Two LED strips in a battery wall light need a part that carries them and throws their side light forward. Take the centre of its front face as datum. The strips are 60 x 15 x 1 mm aluminium boards, centred at x = ±16.75, each with a 7 x 51 mm emitting band 0.7 mm high and two 1.8 mm holes at y = ±28. A lens lies on the front face; its underside has a 54 x 92 mm recess, 0.9 mm deep, and it must be kept central. Behind, supports end 1.2 mm below the datum, with 2.2 mm sockets at (±10, ±47). Battery bays there leave 60.6 mm between them for the strips. A switch collar of 15.7 x 22.7 mm passes through the middle. The lens may pass on a press of 50 N. Yearly need: 300,000.

ABS is moulded to shape and coated with vacuum-deposited aluminium on the front only, so the back stays bare plastic for staking. A 1.2 mm plate, 60 x 98 mm, lies on the supports and carries the lens.

Each trough narrows from 13 x 58.5 mm at the face to 8.3 x 52 mm, 4 mm down. Its sloping walls turn side light forward and let the mould release. The emitting band looks through the open bottom with at least 0.5 mm round it.

The strips go on from behind over 1.6 mm pegs. The pegs are moulded long, then melted into 3 mm heads, so no screws are needed near the light. Four 1.8 mm dowels drop into the sockets. A bead 0.8 mm high enters the lens's recess with 0.2 mm at each side and centres it. The opening for the collar is 16.1 x 23.1 mm.

The model, in CadQuery:

```python
"""Reflector."""

import cadquery as cq

RIM = 1.5
EDGE_R = 0.5
WINDOW_W, WINDOW_L, WINDOW_R = 57, 95, 1.2
FLOOR = 1.5
THIN = 1.2
DRAFT = 1
PLAY = 0.2
FIELD_W = 54
FIELD_L = 92
FLANGE = (WINDOW_W + 2 * RIM, WINDOW_L + 2 * RIM, WINDOW_R + RIM)
BEAD_W, BEAD_H = 1.6, 0.8  # raised edge of the reflector, which centres the lens
STRIP_X, TROUGH_H = 16.75, 4
MOUTH = (13, 58.5, 1.2)
THROAT = (8.3, 52, 1.2)
COB_T = 1
PEG_D, PEG_Y, STAKE_D, STAKE_H = 1.6, 28, 3, 0.7
DOWEL_D = 1.8
DOWEL_H = 2
DOWEL_X = 10
DOWEL_Y = 47
COLLAR_W = 15.5
COLLAR_L = 22.5


def two(x, y):
    return [(x, y), (-x, -y)]


def four(x, y):
    return two(x, y) + two(x, -y)


def rounded(w, l, r):
    """A rectangle w x l with corners r."""
    outline = cq.Sketch().rect(w, l)
    return outline.vertices().fillet(r).reset() if r else outline


def toward(z0, z1):
    """A workplane at z0 that faces z1."""
    return cq.Workplane(cq.Plane((0, 0, z0), (1, 0, 0), (0, 0, z1 - z0)))


def block(w, l, r, z0, z1, draft=DRAFT):
    """A drafted pad or pocket, w x l with corners r at z0, that narrows toward z1."""
    return toward(z0, z1).placeSketch(rounded(w, l, r)).extrude(abs(z1 - z0), taper=draft)


def post(d, z0, z1, at, draft=DRAFT):
    """Drafted bosses, d across at z0, that narrow toward z1."""
    return toward(z0, z1).pushPoints(at).circle(d / 2).extrude(abs(z1 - z0), taper=draft)


def troughs(wall):
    """The room in both troughs of the reflector, grown by wall."""
    mouth, throat = [
        rounded(w + 2 * wall, l + 2 * wall, r + wall) for w, l, r in (MOUTH, THROAT)
    ]
    trough = (
        cq.Workplane("XY")
        .placeSketch(mouth, throat.moved(cq.Location(cq.Vector(0, 0, -TROUGH_H))))
        .loft()
    )
    return trough.translate((STRIP_X, 0, 0)).union(trough.translate((-STRIP_X, 0, 0)))


staked = True

pegs, under = four(STRIP_X, PEG_Y), -TROUGH_H - COB_T
end_d = STAKE_D if staked else PEG_D

reflector = (
    block(*FLANGE, -THIN, 0)
    .union(block(FIELD_W - 2 * PLAY, FIELD_L - 2 * PLAY, EDGE_R, 0, BEAD_H))
    .cut(
        block(
            FIELD_W - 2 * (BEAD_W - BEAD_H),
            FIELD_L - 2 * (BEAD_W - BEAD_H),
            0,
            BEAD_H,
            0,
            draft=45,
        )
    )
    .union(troughs(FLOOR))
)

# where the troughs meet the underside of the flange
reflector = reflector.edges(
    cq.selectors.BoxSelector(
        (-STRIP_X - THROAT[0], -MOUTH[1] / 2 - FLOOR, -THIN - 0.01),
        (STRIP_X + THROAT[0], MOUTH[1] / 2 + FLOOR, -THIN + 0.01),
    )
).fillet(EDGE_R)

reflector = (
    reflector.union(post(STAKE_D, -THIN, -TROUGH_H, pegs))
    .cut(troughs(0))
    .cut(block(COLLAR_W + 3 * PLAY, COLLAR_L + 3 * PLAY, EDGE_R, -THIN, 0, draft=0))
    # dowels into the back housing; pegs through the strips, their ends melted down to heads
    .union(post(DOWEL_D, -THIN, -THIN - DOWEL_H, four(DOWEL_X, DOWEL_Y)))
    .union(post(PEG_D, -TROUGH_H, under, pegs, draft=0))
    .union(post(end_d, under, under - STAKE_H * (STAKE_D / end_d) ** 2, pegs, draft=0))
)

result = reflector
```
